- Finger wheel that sets the cutting depth of a block plane. It climbs a fixed upright M6 × 1 post.
- Datum: the post's axis and the sole. The post's boss ends 11 mm above the sole and the post's top is at 30 mm.
- A rocker's jaw straddles the wheel's rim. Its two round noses touch 7.5 mm from the axis, 5.35 mm apart, and reach in to 5.5 mm from the axis.
- The wheel must move 8.5 mm in height and be stopped by the boss at the bottom, with the jaw's mid-plane then 16 mm above the sole.
- A sheet tail passes behind: stay within 11 mm of the axis.
- The jaw pushes back with up to 86 N.
- Turned with finger and thumb, often with oily hands, in damp air.
- 20,000 a year.

Everything here is round about one axis, so it is a bar-turned part in free-cutting steel, knurled, threaded and nickel plated.

The disc is 5 mm thick, which leaves 0.35 mm in the jaw, enough for the jaw to tilt as it follows. A hub 9 mm across and 2.5 mm long stands below it. It meets the boss and stops the wheel at the right height, it clears the jaw's noses by 1 mm, and it lengthens the thread to 7.5 mm, which steadies the wheel.

I take the diameter to 21.5 mm, near the room's limit, because that eases turning. Against 86 N the torque is 86 × (2.7 × 0.235 + 7.5 × 0.15) = 151 N mm, or about 14 N at the rim. The upper edge is rounded to 1.8 mm for the fingers.

CAD program (CadQuery, mm):

```python
"""Depth wheel, upright about z. z = 0 is the disc's underside, 13.5 mm above the sole when the hub rests on the boss."""

import math

import cadquery as cq

KNURLS = 72
KNURL_DEPTH = 0.3
THREAD = 6
WHEEL_D = 21.5
WHEEL_T = 5
WHEEL_EDGE = 1.8
WHEEL_HUB_D = 9
WHEEL_HUB_H = 2.5


def knurl(d, z0, z1):
    """A prism with the grooves of a straight knurl around it."""
    root = d / 2 - KNURL_DEPTH
    half = math.pi / KNURLS
    # the 45 degree flanks of neighbouring grooves meet outside the wheel
    rise = root * math.tan(half) / (1 - math.tan(half))
    tip = (root + rise) / math.cos(half)
    points = []
    for i in range(KNURLS):
        a = 2 * half * i
        points.append((root * math.cos(a), root * math.sin(a)))
        points.append((tip * math.cos(a + half), tip * math.sin(a + half)))
    return (
        cq.Workplane("XY", origin=(0, 0, z0))
        .polyline(points)
        .close()
        .extrude(z1 - z0)
    )


r, hub, bore = WHEEL_D / 2, WHEEL_HUB_D / 2, THREAD / 2
wheel = (
    cq.Workplane("XZ")
    .moveTo(bore, -WHEEL_HUB_H)
    .lineTo(hub, -WHEEL_HUB_H)
    .lineTo(hub, -0.4)
    .tangentArcPoint((hub + 0.4, 0), relative=False)
    .lineTo(r - 0.3, 0)
    .lineTo(r, 0.3)
    .lineTo(r, WHEEL_T - WHEEL_EDGE)
    .tangentArcPoint((r - WHEEL_EDGE, WHEEL_T), relative=False)
    .lineTo(bore, WHEEL_T)
    .close()
    .revolve(360, (0, 0, 0), (0, 1, 0))
    .intersect(knurl(WHEEL_D, -WHEEL_HUB_H - 1, WHEEL_T + 1), clean=False)
)

result = wheel
```
